Upper half of a small network plug's body; 200,000 a year. Millimetres: y from the tip, z from the underside, x from the centreline.
- Cage: 13.55 wide, top z 8.55, head y 47.5 to 56.5. Ahead of y 10.4, clear 11.9 wide, open below.
- Lower half: joint z 4.25, M1.6 threads x ±4.4, y 36.
- Board: 9.2 wide, top z 3.25, held at y 13.6 and 19.5, where keys of the lower half, 1.4 long, rise to the joint at its edges.
- Cable on the joint: 4.2 across; soft metal sleeve 5.6 across, y 33 to 40.5, flange 6.3 square, held without rattle; boot flange 6.3 across, y 54.3 to 55.4, with a neck 5.5 across behind it.
- Latch pivots: 1.3 across, y 49.1, z 0, kept down at x 5.4 to 6.15. Springs on the joint: 1.6 across, x ±3.1, y 48.5 to 53.5.
- Pull fork: arms x 4.1 to 5.2; stop at y 50.4; top z 7.5 ahead of the stop, 5.4 behind it.
- Spring band outside: 0.08 thick, y 39.2 to 41.7.
- 90 N cable pull, 30 N at the fork.

Zinc die casting suits a shielding shell with this much detail and as little as 0.7 mm of roof. All of it faces up or down, so the die has no slides. Nickel plating follows.

A solid bulkhead from y 32 to 38 separates the board from the latch, and the cable's sleeve closes it. The screws pass through it on both sides of the sleeve, with countersinks on the roof. Between them a rib 1 mm long reaches 0.1 mm into the soft sleeve, which takes up the play of its 5.7 mm seat.

Two keepers hang from the roof to z 0.75, 0.1 mm above the latch's pivots. The saddle behind y 50.4 holds the springs and boot, and stops the fork.

In front, the cheeks run down to z 2.2 to guard the board. The outside is recessed 0.15 mm from y 39 for the spring band, which sits between that step and a small pip.

The part in CadQuery (millimetres):

```python
"""SFP top shell."""

from math import radians, tan

import cadquery as cq


class CLAMP_SCREW:  # on each side of an SFP's ferrule
    head, hole = 3, 1.8
    x, y = 4.4, 36


class SFP:  # SFF-8432 module, SFF-8419 card
    wide, face, nose = 13.55, 8.55, 10.4
    head_y, head_wide, head_face = (47.5, 56.5), 13.9, 9.75
    card_wide, seats = 9.2, (13.6, 19.5)


JOINT_Z = 4.25  # the shells meet on the cable's axis
WALL, FLOOR, PARTING = 1.05, 0.85, 0.75
DRAFT_OUT, DRAFT_IN, EDGE_R, SHELL_R, FLOOR_R = 1, 2, 0.4, 0.5, 0.3
PLAY, ROOM = 0.05, 0.2  # a close clearance; and the play, in all, of what slides or lies in a seat
CARD_Z = (2.25, 3.25)
CARD_GAP = 0.3
SEAT_LONG, SEAT_LAP, KEY_LONG, FOOT_LONG = 3.6, 0.7, 1.4, 0.8
HEAD_LAND = 0.3
HOOD_WIDE, HOOD_LOW = 11.9, 2.2
PIVOT_Y = 49.1
PIVOT_D = 1.3
LATCH_Y = (47.2, 48.5)
KEEPER_X, KEEPER_LONG = (5.4, 6.15), 1.8


class LIFTER:
    d, fitted, x, opening = 1.6, 5, 3.1, 1.2


ARM_X = (4.1, 5.2)
ARM_TOP = 5.4
NECK_Y, NECK_DEEP = 39, 0.15


class EMI:
    band_y, pip = (39.2, 41.7), 1.5


BULKHEAD_Y, SADDLE_Y = (32, 38), 50.4
FERRULE_Y = (33, 40.5)
FERRULE_D = 5.6
FERRULE_SQUARE = 6.3
FERRULE_FLANGE_T = 1
FERRULE_BORE = 4.7
DENT_LONG = 1
DENT_DEEP = 0.1
BOOT_FLANGE_Y, BOOT_FLANGE_D, BOOT_NECK_D = (54.3, 55.4), 6.3, 5.5
LEG_D = 4.2


def span(pair):
    return pair[1] - pair[0]


def mid(pair):
    return sum(pair) / 2


def about(middle, long):
    return middle - long / 2, middle + long / 2


def both(x, y, z=0):
    return [(-x, y, z), (x, y, z)] if x else [(0, y, z)]


def pad(wide, ys, zs, x=0, slope=DRAFT_IN, r=EDGE_R, end_r=0):
    """A block with round corners that narrows from zs[0] to its end at zs[1]; with x, one on each side."""
    outline = cq.Sketch().rect(wide, span(ys)).vertices().fillet(r)
    block = cq.Workplane("XY").placeSketch(outline).extrude(abs(span(zs)), taper=slope)
    if end_r:
        block = block.faces(">Z").edges().fillet(end_r)
    if span(zs) < 0:
        block = block.rotate((0, 0, 0), (0, 1, 0), 180)
    solid = block.val()
    return cq.Workplane("XY").pushPoints(both(x, mid(ys), zs[0])).eachpoint(lambda loc: solid.moved(loc))


def bore(d, ys, x=0):
    """A round seat in the joint, along the cable; with x, one on each side."""
    return (
        cq.Workplane("XZ", origin=(0, ys[0], JOINT_Z))
        .pushPoints(both(x, 0))
        .circle(d / 2)
        .extrude(-span(ys))
    )


def casing(wide, ys, parting, inner, outer):
    """A length of a shell, widest at the die's parting, with the edges of its outer face rounded."""
    return pad(wide, ys, (parting, inner), slope=DRAFT_OUT, r=1.5 * SHELL_R).union(
        pad(wide, ys, (parting, outer), slope=DRAFT_OUT, r=1.5 * SHELL_R, end_r=SHELL_R)
    )


p = SFP
parting, roof, (head, rear) = p.face - PARTING, p.face - FLOOR, p.head_y
seat, keeper_y, spring_y = (PIVOT_D + ROOM) / 2, about(PIVOT_Y, KEEPER_LONG), (SADDLE_Y - 1, LATCH_Y[1] + LIFTER.fitted)

shell = (
    casing(p.wide, (0, NECK_Y), parting, HOOD_LOW, p.face)
    .union(casing(p.wide - 2 * NECK_DEEP, (NECK_Y - 1, head + 1), parting, JOINT_Z, p.face - NECK_DEEP))
    .union(casing(p.head_wide, p.head_y, parting, JOINT_Z, p.head_face))
)

# a bulkhead parts the card's room from the latch's; the ferrule closes it, and its square flange lies in a groove
for ys in ((p.nose + WALL, BULKHEAD_Y[0]), (BULKHEAD_Y[1], SADDLE_Y)):
    shell = shell.cut(pad(p.wide - 2 * WALL, ys, (JOINT_Z, roof), r=SHELL_R, end_r=FLOOR_R))
shell = (
    shell.cut(bore(FERRULE_BORE + ROOM, (BULKHEAD_Y[0] - 1, FERRULE_Y[0])))
    .cut(bore(FERRULE_D + 2 * PLAY, FERRULE_Y))
    .cut(pad(FERRULE_SQUARE + ROOM, about(FERRULE_Y[0] + FERRULE_FLANGE_T / 2, FERRULE_FLANGE_T + ROOM),
             (JOINT_Z, JOINT_Z + (FERRULE_SQUARE + ROOM) / 2), slope=DRAFT_OUT, r=ROOM))
)

# the saddle: seats for the leg and the boot, troughs for the latch springs, slots for the tab's arms
shell = (
    shell.cut(bore(LEG_D + 1.5 * ROOM, (SADDLE_Y - 1, rear)))
    .cut(bore(BOOT_FLANGE_D + ROOM, about(mid(BOOT_FLANGE_Y), span(BOOT_FLANGE_Y) + ROOM)))
    .cut(bore(BOOT_NECK_D, (BOOT_FLANGE_Y[1], rear + 1)))
    .cut(bore(LIFTER.d + 3 * PLAY, spring_y, LIFTER.x))
    .cut(pad(2 * mid(ARM_X), spring_y, (JOINT_Z, JOINT_Z + LIFTER.opening / 2), slope=0))
    .cut(pad(span(ARM_X) + 2 * ROOM + PLAY, (SADDLE_Y - 1, rear + 1), (JOINT_Z, ARM_TOP + ROOM), mid(ARM_X)))
)

# the hood is open underneath for the host's connector; its cheeks guard the card
flare = 2 * (roof - HOOD_LOW) * tan(radians(DRAFT_OUT))
shell = (
    shell.cut(pad(p.wide + 2, (p.nose - PLAY, NECK_Y + 1), (HOOD_LOW, JOINT_Z), slope=0))
    .cut(pad(HOOD_WIDE + flare, (-1, p.nose + PLAY), (HOOD_LOW, roof), slope=DRAFT_OUT))
)

# a rib between the screws holds the soft ferrule down on its seat, and dents it deeper than the castings scatter
crown = JOINT_Z - PLAY + FERRULE_D / 2
shell = shell.union(
    pad(FERRULE_D / 2, about(CLAMP_SCREW.y, DENT_LONG), (crown + ROOM, crown - DENT_DEEP), slope=0, r=ROOM)
)

# keepers reach down to the latch's pivots; a pip locates the collar
shell = (
    shell.union(pad(span(KEEPER_X), (keeper_y[0], SADDLE_Y + 1), (roof, JOINT_Z), mid(KEEPER_X), slope=0, r=ROOM))
    .union(pad(span(KEEPER_X), keeper_y, (JOINT_Z, seat), mid(KEEPER_X), slope=0, r=ROOM))
    .union(pad(EMI.pip, about(EMI.band_y[1] + ROOM / 2 + EMI.pip / 2, EMI.pip), (p.face - NECK_DEEP, p.face), slope=0))
)

# a tongue that fills the lower half's card slot down to just above the card, and the ledges and feet that hold the card
wall, root, edge = p.wide / 2 - WALL, (p.wide - WALL) / 2, p.card_wide / 2
ledge, foot = (edge - SEAT_LAP, root), (edge - SEAT_LAP + 3 * PLAY, wall - 3 * PLAY)
front = p.nose + WALL / 2
shell = shell.union(pad(p.card_wide, about(front, WALL - 2 * PLAY), (JOINT_Z, CARD_Z[1] + CARD_GAP), slope=0))
for y in p.seats:
    shell = shell.union(pad(span(ledge), about(y, SEAT_LONG), (roof, JOINT_Z), mid(ledge)))
    for foot_y in about(y, KEY_LONG + FOOT_LONG + 6 * PLAY):
        shell = shell.union(
            pad(span(foot), about(foot_y, FOOT_LONG), (JOINT_Z, CARD_Z[1] + ROOM / 2), mid(foot), slope=0, r=EDGE_R / 2)
        )

# the screws' holes
shell = (
    shell.copyWorkplane(cq.Workplane("XY", origin=(0, 0, p.face)))
    .pushPoints(both(CLAMP_SCREW.x, CLAMP_SCREW.y))
    .cskHole(CLAMP_SCREW.hole, CLAMP_SCREW.head + 2 * HEAD_LAND, 90)
)

result = shell
```
